The tiller of a pallet wrapping robot swings by hand through 80° on one cross pin, which is to be designed.

1. The pin passes through two steel cheeks, 8 mm thick, with inner faces 68.6 mm apart and 12.3 mm holes.
2. Between them sits the tiller's hub with two plastic bushes of 12.08 mm bore. Measured from the middle, the bushes lie from 22 to 34 mm on either side.
3. Someone may pull sideways at the top of the tiller with 300 N, 0.75 m above the pin. That is a rocking moment of 225 N m. Someone may also push there as hard against the tiller's upright stop, a bar that meets the tiller 25.2 mm below the pin's axis.
4. The pin must come out sideways for service, and may stand up to 10 mm out of each cheek.
5. Indoors, 5 to 40 °C; 1,500 a year.

Take rocking first. The cheeks' middles are 76.6 mm apart, so each takes 225 / 0.0766 = 2,940 N. The bush's middle lies 10.3 mm further in, which bends the pin by 30 N m. On a 12 mm bar with a modulus of 170 mm³ that is 178 MPa. The push against the stop is worse. The bar takes 225 / 0.0252 = 8,930 N, and the pin takes that and the push itself, 9,230 N, or 4,615 N at each cheek. Over the same 10.3 mm that bends the pin by 47.5 N m, which is 280 MPa. Mild steel with a yield of 235 MPa would give way, so the pin is 42CrMo4, which stands over twice that stress when quenched and tempered.

It is turned from bright bar, whose plain 12 mm surface fits the bushes without further turning. A circlip outside each cheek holds it, and taking one off frees it. The grooves start 42.8 mm from the middle, 0.5 mm clear of the cheeks. There they weaken no loaded section. The whole pin is 93.6 mm long, with 0.8 mm chamfers that lead it through the bushes.

The part in CadQuery (millimetres):

```python
"""Tiller pin."""

import cadquery as cq

TILLER_PIN = 12
CHEEK_Y = 34.3
CHEEK_T = 8
CIRCLIPS = {10: (9.6, 1), 12: (11.5, 1), 20: (19, 1.2), 25: (23.9, 1.2)}  # DIN 471: groove, thickness


def turned(*profile):
    """Revolves corners (radius, z) about z."""
    return cq.Workplane("XZ").polyline(profile).close().revolve(360, (0, 0, 0), (0, 1, 0))


CHEEK_OUT = CHEEK_Y + CHEEK_T


def groove(d, z):
    """The corners of a circlip's groove that starts at z and rises."""
    root, thick = CIRCLIPS[d]
    r = d / 2
    return [(r, z), (root / 2, z), (root / 2, z + thick + 0.1), (r, z + thick + 0.1)]


def clipped_pin(d, half, over=4):
    """The profile of a pin with a circlip outside each end of -half to half."""
    r, end = d / 2, half + over
    upper = [*groove(d, half), (r, end - 0.8), (r - 0.8, end), (0, end)]
    return [(x, -z) for x, z in reversed(upper)] + upper


pin = turned(*clipped_pin(TILLER_PIN, CHEEK_OUT + 0.5))

result = pin
```
